When a guide carriage is off its rail, 13 balls of 2.381 mm lie in an open raceway and would fall out. Something must hold them in during careful handling, then touch neither rail nor balls in use.

Measured out from the rail's middle, at 5.5 above its foot:
- The rail has a slot 1 mm wide with its floor at 4.5.
- The balls' inner sides are at 5.06.
- The raceway's edges are at 6.2, 1.21 above and below the balls' centre line.

The plastic end caps' outer faces are 41.6 mm apart. Each has a groove 0.5 wide and 0.4 deep that starts at 4.78, runs out to 11.5, then rises 1.8. A flat plate covers it later. Noses on the caps, 34.4 mm apart, support anything that lies on their inner side at 4.98.

It is fitted by hand from inside the channel, and it meets grease and damp. Quantity: 400,000 a year.

Between slot floor and balls there is only 0.56 mm. A 0.4 mm wire centred there keeps 0.08 mm on either side; a thicker one would soon touch.

From the wire to either raceway edge is 1.67 mm, so a ball has to push it aside by 0.71 mm to escape. The noses lie on the wire's ball side and don't hold it against such a push, so it bends over the whole 41.2 mm between its end legs. That takes 48EI/L³ × 0.71 = about 0.12 N, still far more than a ball's weight of 0.0005 N. A firm push with a finger will still free one.

The wire must spring over the caps and return straight, so it is hard-drawn 301 stainless, which also stands damp. It is bent on a wire former with four square bends. Their centre-line radius is 0.8 mm, or 1.5 wire diameters on the inside, to avoid cracks.

The span between the end legs is 41.2 mm, which lays them flush in the grooves. The upturned ends stop the wire from sliding toward the rail or turning.

The model, in CadQuery:

```python
"""Retaining wire."""

import cadquery as cq

BALL_Y = 5.5
BLOCK_L = 31.8
CAP_L = 4.9
WIRE_D, WIRE_X, WIRE_BEND_R, HOOK_X, HOOK_L = 0.4, 4.78, 0.8, 11.5, 1.8
WIRE_SPAN = BLOCK_L + 2 * CAP_L - WIRE_D  # formed to within 0.05; the long legs spring over the caps and take up the rest

hook = [(WIRE_X, BALL_Y), (HOOK_X, BALL_Y), (HOOK_X, BALL_Y + HOOK_L)]
corners = [(x, y, end * WIRE_SPAN / 2) for end in (-1, 1) for x, y in hook[::end]]
path = cq.Wire.makePolygon([cq.Vector(*p) for p in corners]).fillet(WIRE_BEND_R)
wire = cq.Workplane("XZ", origin=corners[0]).circle(WIRE_D / 2).sweep(path)

result = wire
```
